A driverless carrier rolls on two driven wheels with press-on tyres. This part joins tyre and axle.

- Tyre: 150 mm outside, 40 mm wide, on a steel band with a nominal 120 mm bore. It must not creep under drive or braking.
- Axle: 20 mm in diameter, with a 25 mm shoulder level with the tyre's inner side. It ends 29.5 mm from that shoulder.
- Key: 6 × 6 × 22 mm with round ends, to DIN 6885.
- An end washer, 30 mm in diameter and 6 mm thick, is screwed to the axle's end and must clamp the hub. Nothing may stand out beyond the tyre.
- Loads: 890 N on the tyre; 35 N·m at the motor's peak torque, and 45 N·m when its spring brake closes in an emergency stop (1.5 N·m through a 30:1 gearbox), both in both directions.
- Dry indoor floor.
- 120 a year.

Round, keyed and pressed into a band: this is a lathe part. I choose C45 because the key's flank decides the material. The brake loads it most: at 45 N·m the key pushes with 45/0.010 = 4.5 kN on 16 mm of straight length and about 2.5 mm of height, which is 113 MPa, reversing. That is less than half of C45's yield strength.

The outside is 120 mm by 40 mm, the tyre's full width. Its seat is knurled so that the band can't creep, and both edges are chamfered to start the press fit.

The hub is only 30 mm long. That is 0.5 mm more than the axle, so the washer clamps the hub and not the shaft. A recess 100 mm wide and 10 mm deep takes the 6 mm washer, and the wheel stays flush outside.

Recess, bore and tyre seat are turned in one set-up, so the tyre runs true to the axle. The keyway is broached right through. The web stays solid. The core weighs about 2.9 kg, but lightening it would only add machining.

The part in CadQuery (millimetres):

```python
"""Wheel core."""

import cadquery as cq

WHEEL_W = 40
CORE_R = 60
HUB_LENGTH = 30
AXLE_D = 20
KEYS = {12: (4, 2.5, 1.8), 14: (5, 3, 2.3), 17: (5, 3, 2.3), 18: (6, 3.5, 2.8), 20: (6, 3.5, 2.8)}  # DIN 6885: width, depth in shaft and hub


def turned(profile):
    """A round piece from its half section, as (diameter, z)."""
    return cq.Workplane("XZ").polyline([(d / 2, z) for d, z in profile]).close().revolve(360, (0, 0), (0, 1))


def hub_keyway(bore, z0, z1):
    width, _, depth = KEYS[bore]
    return (
        cq.Workplane("XY", origin=(0, 0, z0))
        .box(bore / 2 + depth, width, z1 - z0, centered=(False, True, False))
    )


CORE_RECESS = 100
WHEEL_CORE = [(AXLE_D + 1.2, 0), (2 * CORE_R - 2, 0), (2 * CORE_R, 1), (2 * CORE_R, WHEEL_W - 1), (2 * CORE_R - 2, WHEEL_W), (CORE_RECESS, WHEEL_W),
              (CORE_RECESS, HUB_LENGTH), (AXLE_D, HUB_LENGTH), (AXLE_D, 0.6)]

result = turned(WHEEL_CORE).cut(hub_keyway(AXLE_D, 0, HUB_LENGTH))
```
